Where a robot joint's housing turns a corner, the corner itself is a removable cover over the drive's electronics.

Origin on the crest of the seat; z outward, x along the bend, y across it.

- Seat: a cylinder of 226.2 mm radius about an axis parallel to y, falling away toward ±x.
- Hand hole: 160 × 111 mm, with six round corners of 43.5 mm radius centred at (±36.5, 0) and (±17.4, ±12.2).
- Behind both long edges, flat catch faces lie at z = −3.2, at least 1.5 mm deep, over x = ±26.
- Foam, 2 mm thick, lies between and wants squeezing by a third.
- The outside continues the housing: two Ø174 legs at a right angle, whose outer corner is a superellipse (exponent 4.4, half-axes 182 mm) cresting 36 mm above the seat.
- Below z = −3, keep |x| < 14 free for the drive.
- The drive's round circuit board stands up through the hole, to 23 mm above the seat near x = 0, y = 0.
- Opened on site with a flat blade.
- Yearly need: 120.

Foam pressed from 2 to 1.3 mm sets the cover's underside 1.3 mm above the seat, on the same curve. Over the hand hole the dome is hollowed to a wall of 2.5 mm, 3 mm at the crest, which gives the drive's board and the wiring room. Outside the hole it stays solid down to the foam.

It snaps in. A 1 mm skirt hangs inside the hole with 0.2 mm of play, and four barbs sit where the two straight edges run into their corners. They hook 0.7 mm under the edge, and their sloping backs let a blade prise the cover off.

The underside curves down toward the barbs, so a skirt that bent only from there would be 3 to 3.8 mm long and see 7 to 12% strain. Slots 1 mm wide beside it, cut up into the rim, lengthen it to 7.7 mm and bring that to about 2%. A 28 mm notch in each long side clears the drive.

Curved seat, barbs and blind slots would make a costly mould. Powder printing in PA12 makes them without tooling.

The part in CadQuery (millimetres):

```python
"""Domed lid 40."""

import math
import cadquery as cq

UPPER_SIDE = 260
SHOULDER_MOUTH = 136
R, CORNER = 174 / 2, 8
CROSS, PORT = UPPER_SIDE - SHOULDER_MOUTH, 125  # the other link's axis crosses at z = CROSS, and its socket ends at x = PORT
KNEE_FULLNESS, KNEE_SECTIONS = 4.4, 10
SADDLE_UP, SADDLE_R = 0.565, 2.6  # the domed lids' seat, in radii of the housing
OPENING, OPENING_FLAT, OPENING_R = (1.84, 1.28), 0.4, 0.5  # likewise: a hand hole with six round corners, which leaves the gasket a land all round
HOOK_W = 0.1
LID_T, LID_SKIN, LID_LIP, GASKET_T, SQUEEZE = 2.5, 1.2, 4, 2, 0.7
HOOK_T, HOOK_PLAY, BARB, BARB_L, BARB_BACK, HOOK_ROOT, HOOK_FREE = 1, 0.2, 0.7, 2.2, 60, 4.5, 7  # a barb's back is a ramp, so that the lid can be prised off
CATCH = 3.2
SKIRT_NOTCH = (0, -3, 28)


def cos(angle):
    return math.cos(math.radians(angle))


def sin(angle):
    return math.sin(math.radians(angle))


def knee(wall=0):
    """Two legs and the bend between them, lofted through sections that fan round the inner corner. With wall: the room inside.
    Placed in the lid's plane: z points out through the lid, and the origin lies on the crest of the seat."""
    r, corner = R - wall, CORNER + wall
    pivot, sections = cq.Vector(r + corner, 0, CROSS - r - corner), []
    for k in range(KNEE_SECTIONS + 1):
        c, s = cos(90 * k / KNEE_SECTIONS), sin(90 * k / KNEE_SECTIONS)
        outer, way = (2 * r + corner) / (c ** KNEE_FULLNESS + s ** KNEE_FULLNESS) ** (1 / KNEE_FULLNESS), cq.Vector(-c, 0, s)
        middle = pivot + way * ((outer + corner) / 2)
        sections.append(cq.Wire.assembleEdges([
            cq.Edge.makeEllipse(max((outer - corner) / 2, r), r, pnt=middle, dir=cq.Vector(s, 0, c), xdir=way, angle1=start, angle2=start + 90)
            for start in (0, 90, 180, 270)]))
    bend = cq.Workplane(obj=cq.Solid.makeLoft(sections))
    port_leg = cq.Workplane(cq.Plane((pivot.x, 0, CROSS), (0, 0, 1), (1, 0, 0))).circle(r).extrude(PORT - pivot.x)
    body = (
        cq.Workplane(cq.Plane((0, 0, 0), (-1, 0, 0), (0, 0, 1)))
        .circle(r)
        .extrude(pivot.z)
        .union(bend)
        .union(port_leg)
    )
    up = SADDLE_UP * R / math.sqrt(2)
    lid_plane = cq.Plane((-up, 0, CROSS + up), (1, 0, 1), (-1, 0, 1))
    return cq.Workplane(obj=body.val().moved(cq.Location(lid_plane).inverse))


def above_saddle(lift=0):
    """All that lies beyond a domed lid's seat, or beyond a face parallel to it."""
    radius, half = SADDLE_R * R + lift, 1.3 * R
    foot = math.sqrt(radius ** 2 - half ** 2) - SADDLE_R * R
    return (
        cq.Workplane("XZ", origin=(0, 2 * R, 0))
        .moveTo(-half, foot)
        .threePointArc((0, lift), (half, foot))
        .lineTo(half, R)
        .lineTo(-half, R)
        .close()
        .extrude(4 * R)
    )


def opening_corners():
    """The centres of the round corners of a domed lid's hand hole: one at each end, and one at each end of its two flats."""
    tip, x, y = (size * R for size in (OPENING[0] / 2 - OPENING_R, OPENING_FLAT / 2, OPENING[1] / 2 - OPENING_R))
    return [(tip, 0), (x, y), (-x, y), (-tip, 0), (-x, -y), (x, -y)]


def through_opening(inset=0):
    """The hand hole as a prism, from under the lip outward."""
    low = 0.19 * R + LID_LIP + 3
    return (
        cq.Workplane("XY", origin=(0, 0, -low))
        .polyline(opening_corners())
        .close()
        .offset2D(OPENING_R * R - inset, "arc")
        .extrude(low + 0.6 * R)
    )


def hook(side, catch, arc):
    """A barb on a lid's skirt, turned about z. Its back bears on the edge at x = side, z = -catch, and draws the lid onto its gasket."""
    root, slope, edge = side - HOOK_PLAY - HOOK_T / 2, cos(BARB_BACK) / sin(BARB_BACK), -catch - 0.02
    points = [(root, edge + (side - root) * slope), (root, edge - BARB_L), (side - HOOK_PLAY - 0.1, edge - BARB_L), (side + BARB, edge - BARB * slope - 0.3), (side + BARB, edge - BARB * slope)]
    return cq.Workplane("XZ").polyline(points).close().revolve(arc, (0, 0, 0), (0, 1, 0))


def make_domed_lid():
    """Built in the plane of its seat."""
    lid = knee().intersect(above_saddle(GASKET_T - SQUEEZE))
    lid = lid.cut(knee(LID_T).intersect(through_opening(HOOK_PLAY + HOOK_T + 0.1)))

    skirt = (
        through_opening(HOOK_PLAY)
        .cut(through_opening(HOOK_PLAY + HOOK_T))
        .intersect(above_saddle(-CATCH - BARB_L + 0.1))
        .cut(above_saddle(GASKET_T))
    )
    lid = lid.union(skirt)
    x, z, width = SKIRT_NOTCH
    lid = lid.cut(cq.Workplane("XY", origin=(x, 0, z - R)).box(width, 2 * R, R, centered=(True, True, False)))

    beside_barbs = (
        cq.Workplane("XY", origin=(0, 0, HOOK_ROOT - R))
        .box((OPENING_FLAT + 2 * HOOK_W) * R + 2 * HOOK_FREE, 2 * R, R, centered=(True, True, False))
    )
    relief = through_opening(HOOK_PLAY - HOOK_T).cut(through_opening(HOOK_PLAY)).intersect(beside_barbs)  # lengthens the skirt where it bends
    under_skin = knee(LID_SKIN)
    for slot in relief.solids().vals():
        lid = lid.cut(cq.Workplane(obj=slot).intersect(under_skin))

    arc = math.degrees(HOOK_W / OPENING_R)
    barb = hook(OPENING_R * R, CATCH, arc)
    for x, y in (corner for corner in opening_corners() if corner[1]):
        start = math.copysign(90, y) - arc * (x * y > 0)
        lid = lid.union(barb.rotate((0, 0, 0), (0, 0, 1), start).translate((x, y, 0)))
    return lid


result = make_domed_lid()
```
